Fingers and balls must be kept away from the moving pivot of a soccer robot's kick lever. Design the cover; 6 a year.

Datum: the pivot's axis at its highest position, on the robot's centre line.
- Upper mount: a flat face 39 mm behind the pivot, with M3 threads 35 mm either side of centre, 21 mm up.
- Lower mount: a flat face 49 mm behind, M3 threads also at 35 mm, 86 mm down. The deck is 94 mm down.
- Inside, a carriage with a pin 43.3 mm long reaches 13 mm ahead of the pivot, 14 mm above it and 16 mm below it, and travels 60 mm down.
- The lever, 12 mm thick, hangs from the pivot past the deck. At rest its front edge slopes from 12 mm ahead of the pivot to 20 mm behind it, 121 mm down. It swings forward 28° at the top and 40° at the bottom.
- A switch 20 mm wide, 10 high and 6.4 deep sits in the middle of the upper mount, with its wires.

A bouncing ball can strike the front.

The cover is a box with two mounts at different depths and openings behind and below. For six a year that suits nylon powder printing, which needs no mould. PA12 is tough enough to try against a bouncing ball; that is to be tested.

Walls are 3 mm. The inside is 53 mm wide, nearly 5 mm clear of each end of the pin, and its roof is 4 mm above the carriage. The front wall ends 79 mm below the pivot, and the bottom is open, so the lever can swing out.

The lowest setting decides that length: the pivot is then 60 mm down and the carriage's underside 76 mm. If the front wall and the sides next to it ended at 59 mm, the pivot would be 1 mm below their edge and the carriage would stick out by 17 mm; at 79 mm they reach 3 mm below the carriage. At that depth the lever, swung out at the highest setting, comes nearly 32 mm ahead of the pivot. The front wall's inside is 35 mm ahead, so the lever clears it by 3 mm; it would strike a wall 5 mm further back. A finger can still come up through the open bottom, so a label of 50 by 30 mm on the sloping face above the front wall says that the drives are to be off and the kicker discharged before anyone reaches in. Printed nylon is rough, so the label has a thick adhesive.

Ears 80 mm wide carry the screws. The upper ones are 3 mm thick and the lower ones 13 mm, which makes up the 10 mm step between the mounts. Holes of 3.8 mm allow for print tolerance.

A gap 26 mm wide in the upper rear edge clears the switch. A cross bar 100 mm wide runs along the front wall, 20 mm above its lower edge, and reaches 7 mm ahead of it.

The model, in FreeCAD:

```python
"""Kicker hood.

The origin is on the floor at the robot's centre; x points to the rear and z up. The pivot's axis at its highest is at x = -130, z = 315.
"""

import FreeCAD as App
import Part
from FreeCAD import Vector

CLEAR = {2: 2.4, 3: 3.4, 4: 4.5, 5: 5.5, 6: 6.6}
SHEET = 2
BASE_TOP = 228
COVER_GAP = 5
DECK_TOP = BASE_TOP - SHEET - COVER_GAP
CARRIAGE_Z = 299
CARRIAGE_H = 30
CARRIAGE_W = 80
SCREW_X = -70
YOKE_Z, YOKE_T, YOKE_D = CARRIAGE_Z + CARRIAGE_H, 14, 42
FOOT_X = (-11, 19)
HOOD_W, HOOD_WALL, HOOD_SCREW_Y, GUARD_W = 59, 3, 35, 100
HOOD = [(-91, 336), (-153, 336), (-168, 300), (-168, 236), (-110, 236), (-100, 222), (-91, 222)]  # covers the carriage at its lowest, 239

SIDES = (1, -1)
HOOD_EAR_T = (3, 3 + YOKE_D / 2 + FOOT_X[0])  # at the yoke and at the foot
HOOD_EARS = [Vector(SCREW_X - YOKE_D / 2 - HOOD_EAR_T[0], s * HOOD_SCREW_Y, z) for z in (YOKE_Z + YOKE_T / 2, DECK_TOP + YOKE_T / 2 + 1) for s in SIDES]


def prism(points, width):
    """An outline in x and z, extruded to a width centred on y = 0."""
    corners = [Vector(x, -width / 2, z) for x, z in points]
    return Part.Face(Part.makePolygon(corners + corners[:1])).extrude(Vector(0, width, 0))


def block(size, x, z):
    """A box centred on x and on y = 0, standing on z."""
    return Part.makeBox(*size, Vector(x - size[0] / 2, -size[1] / 2, z))


(back, top), (front, low), sole = HOOD[0], HOOD[3], HOOD[-1][1]
hood = prism(HOOD, HOOD_W)
ears = [block((thick, CARRIAGE_W, YOKE_T), back - HOOD_EAR_T[0] + thick / 2, z) for thick, z in zip(HOOD_EAR_T, (YOKE_Z, sole))]
guard = [(front + 6, low + 20), (front - 7, low + 20), (front - 7, low + 28), (front - 2, low + 34), (front + 6, low + 34)]
hood = hood.multiFuse(ears + [prism(guard, GUARD_W)]).removeSplitter()  # the room, cut next, trims it flush inside
room = [(SCREW_X, top - HOOD_WALL), (HOOD[1][0] + 2, top - HOOD_WALL), (front + HOOD_WALL, HOOD[2][1]), (front + HOOD_WALL, sole), (SCREW_X, sole)]
hood = hood.cut(prism(room, HOOD_W - 2 * HOOD_WALL))
hood = hood.cut(block((18, 26, 20), back, YOKE_Z))  # round the home switch
for place in HOOD_EARS:
    hood = hood.cut(Part.makeCylinder((CLEAR[3] + 0.4) / 2, max(HOOD_EAR_T), place, Vector(1, 0, 0)))
# The warning label, 50 x 30, sticks on the sloping face above the front wall

result = hood.removeSplitter()
Part.show(result)
```
